This upright cross plate ties leg, side webs and mast posts of a driverless truck into one welded frame. We need 90 a year. Sizes are in mm from centre line and floor, as (across, up).

- Posts: front faces 200 to 260 each side, from 360 up.
- Shelf, 345 to 360: ahead of the plate inside ±200, beneath it outside.
- Webs: inner faces at ±200, joined from 30 to 345.
- Leg: 240 wide, from 30 to 90. It brings 20 kN, half to each web.
- Lift screw supports at heights 310 and 715: M10 at ±35 and ±75, an 8 mm dowel at +55.
- M12 switches: (−60, 625), (0, 377), (−140, 624).
- Scanner, M5: (±35, 182).
- Electrical deck, M6 screws threaded into the plate: (±180, 772).
- 14 mm cable plugs pass at (0, 245), (64, 215), (88, 190).
- An M6 driver passes at (±11, 269).

The store is damp.

One flat plate can join all these neighbours, so I cut it by laser from 6 mm S355 and coat it after welding. It is 400 mm wide between the webs and steps out to 480 mm above 360, where it lies on the posts. That leaves 20 mm of post face each side for a fillet weld. A notch 240 × 60 mm straddles the leg.

Strength is no issue: 10 kN per side over 6 × 315 mm is about 5 MPa of shear. The thickness also gives the M6 deck screws six full threads.

The plate ends at 786, 14 mm above those screws. The screw supports' dowel holes are reamed after welding, because their position matters more than a laser-cut hole would keep through the weld's shrinkage. The program draws them finished at 8 mm; the laser cuts them at 6 mm, which leaves 1 mm all round to bore them true before reaming. Cable holes are 18 mm, so a 14 mm plug passes before its grommet goes in. The driver's holes are 14 mm.

CAD program (CadQuery, mm):

```python
"""Bulkhead, drawn lying flat: x runs across to the truck's left, y up from the floor, z ahead."""

import cadquery as cq

CLEAR = 30
SHELF, SHELF_T, SEAT_DEEP = 360, 15, 1.5
SLEW_SEAT = SHELF - SHELF_T + SEAT_DEEP
WEB_Y = 200
BULKHEAD_T = 6
LEG_HALF = 120
LEG_TOP = 90
POST_Y = 60
POST_IN = 200
POST_OUT = POST_IN + POST_Y
CHANNEL_TOP = 705
STROKE, OVERTRAVEL = 200, 6  # of the lift from its raised place: down, and up to a steel stop
TINE_Y = 130
TINE_T = 20
NUT_Z = 560
NUT_PLATE_T = 20
CARRIER_T, SPHERICAL_H, SLIDE_T = 12, 28, 2
NUT_PLATE = NUT_Z + CARRIER_T + SPHERICAL_H + SLIDE_T
NUT_SWITCH = (-30, 64)
BUFFER_H = 40
YOKE_T = 20
FOOT_TOP, TINE_TOP = NUT_Z - STROKE - BUFFER_H, CHANNEL_TOP - OVERTRAVEL
YOKE_TOP = CHANNEL_TOP + YOKE_T
PAD_BOLTS_Y = (-75, -35, 35, 75)
PAD_DOWEL_Y = 55
PAD_DOWEL = (8, 24)
PADS_Z = (FOOT_TOP - YOKE_T / 2, YOKE_TOP - YOKE_T / 2)
END_SWITCHES = [(-60, NUT_PLATE + NUT_PLATE_T + OVERTRAVEL - 3), (0, NUT_Z + CARRIER_T - STROKE + 5)]
HEIGHT_SWITCH = (-TINE_Y - TINE_T / 2, TINE_TOP - 75)  # it sees the lift for as long as its fork is clear above the scanner's window
DISC_T = 24
SLEW_H = 38
CENTRING_T = 6
RING_Z = SLEW_SEAT - CENTRING_T - SLEW_H - DISC_T
DECK_Z = 790

REAR_SCANNER_Z = 92
PLUG_WAY = 18
SCANNER_SCREWS = [(-35, 90), (35, 90)]
DECK_BOLTS_Y, DECK_BOLT_Z = (-180, 180), DECK_Z - 18
STEER_STOP_Z, STOP_SCREWS_Y = RING_Z - 9.5, (-11, 11)
FORK_LEAD_Y, FORK_LEAD_Z, SCANNER_LEAD, NUT_LEAD = 88, 190, (0, 245), (NUT_SWITCH[1], 215)
BULKHEAD_LEADS = [SCANNER_LEAD, (FORK_LEAD_Y, FORK_LEAD_Z), NUT_LEAD]

half = [(LEG_HALF, LEG_TOP), (LEG_HALF, CLEAR), (WEB_Y, CLEAR), (WEB_Y, SHELF), (POST_OUT - 20, SHELF), (POST_OUT - 20, DECK_Z - 4)]
plate = (
    cq.Workplane("XY")
    .polyline(half + [(-x, y) for x, y in half[::-1]])
    .close()
    .extrude(BULKHEAD_T)
    .edges("|Z")
    .edges(">Y")
    .fillet(5)
)
plate = (
    plate.faces(">Z")
    .workplane(origin=(0, 0, 0))
    .pushPoints([(y, z) for z in PADS_Z for y in PAD_BOLTS_Y])
    .hole(11)
    .pushPoints([(PAD_DOWEL_Y, z) for z in PADS_Z])
    .hole(PAD_DOWEL[0])
    .pushPoints([*END_SWITCHES, HEIGHT_SWITCH])
    .hole(12.5)
    .pushPoints([(y, STEER_STOP_Z) for y in STOP_SCREWS_Y])  # a driver's way to the steering stop
    .hole(14)
    .pushPoints([(y, REAR_SCANNER_Z + z) for y, z in SCANNER_SCREWS])
    .hole(5.5)
    .pushPoints([(y, DECK_BOLT_Z) for y in DECK_BOLTS_Y])
    .hole(6)
    .pushPoints(BULKHEAD_LEADS)
    .hole(PLUG_WAY)
)

result = plate
```
